To fill a dispenser's tip, a finger pushes this slider 50 mm up the front of the handle, with up to 15 N. It runs in a slot of the cover, 4.8 mm wide and 59.5 mm long, and must itself stop at both ends. It is fixed to a rack whose face lies 4.5 mm behind the cover's face, by a 2.2 mm tapping screw from the rack's side; the screw's point reaches 3.2 mm in front of the cover's face. With the slider fully up, the screw is 2.5 mm below the slot's upper end. There the cover flares forward and leaves a channel 14.6 mm wide that ends 2.8 mm above the screw. It is wiped with isopropanol, and 20,000 are made a year.

The slot and the travel fix the lug: 59.5 − 50 = 9.5 mm long, from 2.5 mm above the screw to 7 mm below. At 4.5 mm wide it has 0.15 mm of play on each side. It reaches through the cover to the rack's face and is cored out beside the screw to avoid a thick lump.

Outside, a plate 15.5 × 13.5 mm covers the slot around the lug. It stays 0.2 mm off the cover's face and fits the channel at the top.

The finger tab stands 11.5 mm above the plate, about 14 mm wide and 4 mm thick. Even with 15 N at its end the root sees only 15 × 11.5 / 36 = 5 MPa, so moulded ABS is enough. The tab stands directly over the screw. Its root gives the pilot hole depth that the 3.3 mm plate alone lacks, and the screw holds over 7.7 mm.

The part in FreeCAD (millimetres):

```python
"""Filling slider. Origin in line with its screw, 19 mm behind the cover's face; +X is up the handle, -Z to the front."""

import math
import FreeCAD as App
import Part
from FreeCAD import Vector

DRAFT = 1
FINE_DRAFT = 0.6
PLAY = 0.15  # on each side of a moulded running fit
AXIS_HEIGHT = 34
FRONT = -19
PADDLE = [(-18, 7.1, 2.2, 1.8, -2.2, 1.8), (-7, 6.8, 2, 1.7, -2, 1.7), (-3, 5.9, 1.9, 1.6, -1.9, 1.6),
          (-1, 3.9, 1.6, 1.3, -1.6, 1.3), (0, 1.5, 0.7, 0.5, -0.7, 0.5)]
PILOT_D = 1.8
SLOT_W = 4.8
RACK_BOTTOM = -14.5
SLIDER_LUG = (-7, 2.5)


def outline(half, back, shoulder, front, chin):
    """Control points of a section's back, side, front and other side.

    The sides lean by the draft; back and front are the squarer the less they rise."""
    ends = []
    for tip, rise in ((back, shoulder), (front, -chin)):
        square = min(max(1 - abs(rise) / half, 0), 0.8)
        side = [(1, 0)] + [(u + (1 - u) * square, v + (1.02 - v) * square) for u, v in ((1, 0.45), (0.765, 0.9), (0.295, 1.2))]
        side = [(u, tip - rise + v * rise) for u, v in side]
        side = [(u * (half - v * math.tan(math.radians(DRAFT))), v) for u, v in side]
        ends.append(side + [(-u, v) for u, v in side[::-1]])
    return [ends[0], [ends[0][-1], ends[1][-1]], ends[1][::-1], [ends[1][0], ends[0][0]]]


def handles(points, steps):
    """Cubic spans through the points, which join smoothly and never overshoot them."""
    rates = [(b - a) / h for a, b, h in zip(points, points[1:], steps)]
    inner = [Vector(*[min((p + q) / 2, 3 * p, 3 * q, key=abs) * (p * q > 0) for p, q in zip(a, b)])
             for a, b in zip(rates, rates[1:])]
    slopes = [rates[0], *inner, rates[-1]]
    return [[a, a + p * h / 3, b - q * h / 3, b] for a, b, p, q, h in zip(points, points[1:], slopes, slopes[1:], steps)]


def bezier_edge(poles):
    curve = Part.BezierCurve()
    curve.setPoles(poles)
    return curve.toShape()


def bezier_face(poles):
    surface = Part.BezierSurface()
    surface.increase(len(poles) - 1, len(poles[0]) - 1)
    for i, row in enumerate(poles, 1):
        for j, pole in enumerate(row, 1):
            surface.setPole(i, j, pole)
    return surface.toShape()


def body(rows):
    """A smooth loft along X through the rows."""
    steps = [math.dist(a, b) for a, b in zip(rows, rows[1:])]
    rings = [[[Vector(at, u, v) for u, v in edge] for edge in outline(*sizes)] for at, *sizes in rows]
    faces = [Part.Face(Part.Wire([bezier_edge(edge) for edge in ring])) for ring in (rings[0], rings[-1])]
    for edges in zip(*rings):
        faces += [bezier_face(poles) for poles in zip(*[handles(points, steps) for points in zip(*edges)])]
    return Part.Solid(Part.makeShell(faces))


def wall(x, y, z, draft=FINE_DRAFT):
    """A block between the limits x and y at height z[0], which widens by the draft on its way to z[1]."""
    grow = abs(z[1] - z[0]) * math.tan(math.radians(draft))
    sections = []
    for at, g in zip(z, (0, grow)):
        x0, x1, y0, y1 = x[0] - g, x[1] + g, y[0] - g, y[1] + g
        sections.append(Part.makePolygon([Vector(x0, y0, at), Vector(x1, y0, at), Vector(x1, y1, at),
                                          Vector(x0, y1, at), Vector(x0, y0, at)]))
    return Part.makeLoft(sections, True, True)


def post(x, y, z, d, draft=FINE_DRAFT):
    """A round post or hole of diameter d at height z[0], which widens by the draft on its way to z[1]."""
    high = z[1] - z[0]
    return Part.makeCone(d / 2, d / 2 + abs(high) * math.tan(math.radians(draft)), abs(high),
                         Vector(x, y, z[0]), Vector(0, 0, high))


def paddle():
    """A finger tab along X with its round end at the origin."""
    return body(PADDLE)


base = FRONT - 0.2
slider = Part.makeBox(15.5, 13.5, 3.3, Vector(-13, -6.75, base - 3.3))
middle = base - 3.3 / 2
slider = slider.makeFillet(6, [e for e in slider.Edges
                               if abs(e.CenterOfMass.z - middle) < 0.01 and e.CenterOfMass.x < -12.9])
slider = slider.makeFillet(1.8, [e for e in slider.Edges
                                 if abs(e.CenterOfMass.z - middle) < 0.01 and e.CenterOfMass.x > 2.4])
slider = slider.makeFillet(1.7, [e for e in slider.Edges if e.CenterOfMass.z < base - 3.2])
tab = paddle()
tab.Placement = App.Placement(Vector(0, 0, -AXIS_HEIGHT), App.Rotation(Vector(0, 1, 0), 90))
slider = slider.fuse(tab)
slider = slider.cut(Part.makeBox(40, 40, 20, Vector(-20, -20, base))).removeSplitter()
# Lug that runs in the slot and meets its ends
slider = slider.fuse(wall(SLIDER_LUG, (PLAY - SLOT_W / 2, SLOT_W / 2 - PLAY), (base - 1, RACK_BOTTOM), -FINE_DRAFT))
slider = slider.removeSplitter()
slider = slider.cut(wall((SLIDER_LUG[0] + 1.3, -2.3), (-1, 1), (base, RACK_BOTTOM + 1)))
slider = slider.cut(post(0, 0, (base - 4, RACK_BOTTOM + 1), PILOT_D - 0.15))

result = slider.removeSplitter()
Part.show(result)
```
